Two gripper jaws slide in this guide, which bolts on top of the housing. Datum: centre of its underside; x along travel, z up.
- Fixing: M3 screws with 4.5 mm heads at (±18, ±10.25); 2.5 mm dowels at (1, ±9.9), standing 2.4 proud.
- Jaw feet: 9.96 wide, undersides at z = 4.9, reaching x = ±26.4 when open.
- Balls: 2.381 mm, rows at y = ±5.4, z = 7.1.
- Lever tips: 3.96 mm balls rising from below, centres travelling from x = ±9.8 to ±15.3.

Each jaw brings up to 110 N along x at z = 31, and at rest 147 N vertically, 1.32 N m in pitch and yaw and 2.65 N m in roll. Room is 60 x 32 in plan. Dry air, greased; 50,000 a year.

Small balls under tipping loads need a hard, exact groove on a tough core: 16MnCr5, case-hardened to 60 HRC. It is investment cast near to size. Broaching roughs the raceways and grinding finishes them after hardening.

Each raceway is a gothic arch of 0.53 ball diameters, so a ball touches at 45° and carries load up, down and sideways. A small groove along the root holds grease.

At 53 mm long, the rail just contains the feet when open. The channel, 11.6 mm wide, clears them by 0.8 mm a side. Two windows, 12 x 6 mm, pass the lever tips with 1.2 mm to spare at each end of travel.

Between raceway and screw counterbore only about 1 mm is left, hence 5.2 mm counterbores that just suit the small heads. One dowel enters a round hole and places the rail. The other enters a slot along y and only squares it, so dowel spacing may vary.

The part in CadQuery (millimetres):

```python
"""Rail."""

from math import cos, radians, sin, tan
import cadquery as cq

DRILL_POINT = 140
LEAD_IN = 0.3
BODY_T = 27.5
RAIL_L, RAIL_W, RAIL_H, RAIL_EDGE = 53, BODY_T, 9.5, 0.3
CHANNEL_W, CHANNEL_FLOOR, CHANNEL_R = 11.6, 4.4, 0.8
RELIEF_W, RELIEF_DEEP = 11.8, 0.4
DATUM_Z, DATUM_D, DATUM_DEEP = 4, 2, 0.25  # groove along the reference side
WINDOW_X, WINDOW_L, WINDOW_W = 12.5, 12, 6
RAIL_SCREW_X = 18
RAIL_SCREW_Y = 10.25
RAIL_SCREWS = [(i * RAIL_SCREW_X, j * RAIL_SCREW_Y) for i, j in ((-1, -1), (1, -1), (1, 1), (-1, 1))]
RAIL_HOLE_D, COUNTERBORE_D, COUNTERBORE_DEEP = 3.4, 5.2, 3.5  # for M3 cap screws with a 4.5 head
DOWEL_D = 2.5
DOWEL_PROUD = 2.4
DOWEL_X, DOWEL_Y = 1, 9.9  # one in each wall, 1.5 d from every edge; off centre, so that the rail bolts on one way only
FRONT_DOWEL, BACK_DOWEL = (DOWEL_X, -DOWEL_Y), (DOWEL_X, DOWEL_Y)
DOWEL_SLIP_D = 2.52
REAM_ROOM = 0.6
DOWEL_SLOT_W = 2.54
DOWEL_SLOT_RUN = 0.6
DOWEL_SLIP_DEEP = DOWEL_PROUD + LEAD_IN
BALL_D = 2.381
RACE_Y, RACE_Z, RAIL_MOUTH_D = 5.4, 7.1, 3.4
RACE_R, CONTACT_ANGLE = 0.53 * BALL_D, 45  # gothic arch, four-point contact
ARCH_BACK = (RACE_R - BALL_D / 2) * cos(radians(CONTACT_ANGLE))  # from the ball's centre to a flank's, away from the root
ARCH_SHIFT = (RACE_R - BALL_D / 2) * sin(radians(CONTACT_ANGLE))  # and toward the other flank
ROOT_D, ROOT_GAP = 1, 0.1  # a groove along the root clears the balls and holds grease
ROOT_AT = (BALL_D - ROOT_D) / 2 + ROOT_GAP


def point_length(d):
    return d / 2 / tan(radians(DRILL_POINT / 2))


def turned(outline):
    """A solid of revolution about Z from (diameter, z) corners."""
    return cq.Workplane("XZ").polyline([(d / 2, z) for d, z in outline]).close().revolve(360, (0, 0, 0), (0, 1, 0))


def dowel_hole(d, deep):
    """Lead-in, reamed seat, pilot hole and drill point, down from z = 0."""
    pilot, floor = DOWEL_D - 0.1, deep + REAM_ROOM
    return turned([(0, 0), (d + 2 * LEAD_IN, 0), (d, -LEAD_IN), (d, -deep), (pilot, -deep), (pilot, -floor), (0, -floor - point_length(pilot))])


def rod(y, z, r):
    """A round bar along the whole rail."""
    return cq.Workplane("YZ").center(y, z).circle(r).extrude(RAIL_L / 2, both=True)


def raceway(side):
    """Gothic arch about a ball's centre, its root toward side: each hollow flank touches the ball at the contact angle."""
    flank_y = side * (RACE_Y - ARCH_BACK)
    arch = rod(flank_y, RACE_Z - ARCH_SHIFT, RACE_R).intersect(rod(flank_y, RACE_Z + ARCH_SHIFT, RACE_R))
    return arch.union(rod(side * (RACE_Y + ROOT_AT), RACE_Z, ROOT_D / 2))


channel = (
    cq.Workplane("XY", origin=(0, 0, CHANNEL_FLOOR))
    .box(RAIL_L, CHANNEL_W, RAIL_H, centered=(True, True, False))
    .edges("|X and <Z")
    .fillet(CHANNEL_R)
)
relief = (
    cq.Workplane("YZ")
    .polyline([
        (-RELIEF_W / 2, 0),
        (RELIEF_W / 2, 0),
        (RELIEF_W / 2 - RELIEF_DEEP, RELIEF_DEEP),
        (-RELIEF_W / 2 + RELIEF_DEEP, RELIEF_DEEP),
    ])
    .close()
    .extrude(RAIL_L / 2, both=True)
)
rail = cq.Workplane("XY").box(RAIL_L, RAIL_W, RAIL_H, centered=(True, True, False)).cut(channel).cut(relief)

# Both ends all round, and the long edges outside and at the channel's top
rail = rail.edges().filter(
    lambda e: abs(e.Center().x) > RAIL_L / 4 or e.Center().z > RACE_Z or abs(e.Center().y) > RAIL_SCREW_Y
).chamfer(RAIL_EDGE)

# Raceways, with a lead-in for the balls at each end, and the datum groove
for side in (-1, 1):
    rail = rail.cut(raceway(side))
rail = rail.cut(rod(RAIL_W / 2 + DATUM_D / 2 - DATUM_DEEP, DATUM_Z, DATUM_D / 2))
mouth = cq.Solid.makeCone(0, RAIL_MOUTH_D / 2, RAIL_MOUTH_D / 2, cq.Vector(0, 0, -RAIL_MOUTH_D / 2))
for i in (-1, 1):
    for j in (-1, 1):
        end = cq.Plane(origin=(i * RAIL_L / 2, j * RACE_Y, RACE_Z), xDir=(0, -j, 0), normal=(i, 0, 0))
        rail = rail.cut(cq.Workplane(obj=mouth.moved(end.location)))

# Lever windows and screw holes
windows = (
    cq.Workplane("XY")
    .pushPoints([(-WINDOW_X, 0), (WINDOW_X, 0)])
    .slot2D(WINDOW_L, WINDOW_W)
    .extrude(CHANNEL_FLOOR)
)
rail = (
    rail.cut(windows)
    .copyWorkplane(cq.Workplane("XY", origin=(0, 0, RAIL_H)))
    .pushPoints(RAIL_SCREWS)
    .cboreHole(RAIL_HOLE_D, COUNTERBORE_D, COUNTERBORE_DEEP)
)

# A hole for the front dowel and a slot for the back one
dowel_seat = dowel_hole(DOWEL_SLIP_D, DOWEL_SLIP_DEEP).rotate((0, 0, 0), (1, 0, 0), 180).translate((*FRONT_DOWEL, 0))
dowel_slot = (
    cq.Workplane("XY")
    .center(*BACK_DOWEL)
    .slot2D(DOWEL_SLOT_RUN + DOWEL_SLOT_W, DOWEL_SLOT_W, 90)
    .extrude(DOWEL_SLIP_DEEP)
)
slot_mouth = cq.selectors.BoxSelector(
    (DOWEL_X - DOWEL_SLOT_W, DOWEL_Y - DOWEL_SLOT_W, -0.1),
    (DOWEL_X + DOWEL_SLOT_W, DOWEL_Y + DOWEL_SLOT_W, 0.1),
    boundingbox=True,
)
rail = rail.cut(dowel_seat).cut(dowel_slot).edges(slot_mouth).chamfer(LEAD_IN)

result = rail
```
